We need the core that carries the winding of a 750 W, two-pole, three-phase motor for 60 Hz. The rotor inside it is 57.4 mm across and 85 mm long, and wants an air gap of 0.3 mm.

Outside is an aluminium frame with a 110 mm bore. The frame is heated, the core slides up into it, and the frame must still grip when both run 100 K above room temperature. In case it overheats further, a 4 mm pin reaches in from the frame to a radius of 53 mm, 4 mm above the core's lower end. The core slides past this pin on its way in and must not turn on it afterwards.

Each slot takes 110 enamelled wires of 0.65 mm, fed in from the bore, and a film liner 0.25 mm thick. The torque is 2.05 N·m. Yearly number: 6,000.

An alternating field would heat solid iron with eddy currents, so the core is a stack of stamped 0.5 mm sheets of M400-50A, 85 mm long like the rotor. The 58 mm bore gives the 0.3 mm gap.

It has 18 slots, three for each phase and pole. The teeth are parallel, 4.1 mm wide, and the yoke behind the slots is 12.3 mm. Against the gap, the field is 10.1 / 4.1 = 2.5 times as dense in the teeth and 29 / 12.3 = 2.4 times in the yoke, so neither saturates long before the other.

A slot has 94.7 mm². The copper takes 36.5 mm² of it, or 39%, which leaves room for enamel, liner and insertion. The wires enter through a 2.4 mm mouth.

The outside is 110.18 mm. Over 100 K the frame outgrows the core by about 0.12 mm, so 0.06 mm of grip remains. A keyway 4.3 mm wide runs the full length, as the core must slide past the pin. It lies behind a tooth, where the yoke has most iron.

CAD program (CadQuery, mm):

```python
"""Stator core."""

from math import cos, radians, sin, tan
import cadquery as cq

CORE_L = 85
STATOR_TIGHT = 0.18  # on the diameter: the aluminium frame still grips the core when it is hot
STATOR_R = 55
BORE_R = 29
SLOTS = 18
SLOT_MOUTH = 30.5
SLOT_CENTRE = 38.2
SLOT_R = 4.6
FLANK = 180 / SLOTS
PIN_D = 4
KEY_ANGLE = 190


def polar(r, angle):
    return r * cos(radians(angle)), r * sin(radians(angle))


def stator_slot(inset=0, start=SLOT_MOUTH):
    """A round-bottomed slot between parallel teeth."""
    r = SLOT_R - inset
    dx, y = polar(r, 90 + FLANK)
    x = SLOT_CENTRE + dx
    mouth = y - (x - start) * tan(radians(FLANK))
    return (
        cq.Workplane("XY")
        .moveTo(x, y)
        .lineTo(start, mouth)
        .lineTo(start, -mouth)
        .lineTo(x, -y)
        .threePointArc((SLOT_CENTRE + r, 0), (x, y))
        .close()
    )


stock = 0

slot = stator_slot().extrude(CORE_L).val()

core = (
    cq.Workplane("XY")
    .circle(STATOR_R + STATOR_TIGHT / 2 + stock)
    .circle(BORE_R)
    .extrude(CORE_L)
    .polarArray(0, 0, 360, SLOTS)
    .eachpoint(lambda loc: slot.moved(loc), combine="cut")
    .polarArray(BORE_R + 1, 0, 360, SLOTS)  # the wire goes in here
    .rect(3, 2.4)
    .cutBlind(CORE_L)
    .polarArray(STATOR_R, KEY_ANGLE, 360, 1)  # keyway, behind a tooth
    .rect(4.6, PIN_D + 0.3)
    .cutBlind(CORE_L)
)

result = core
```
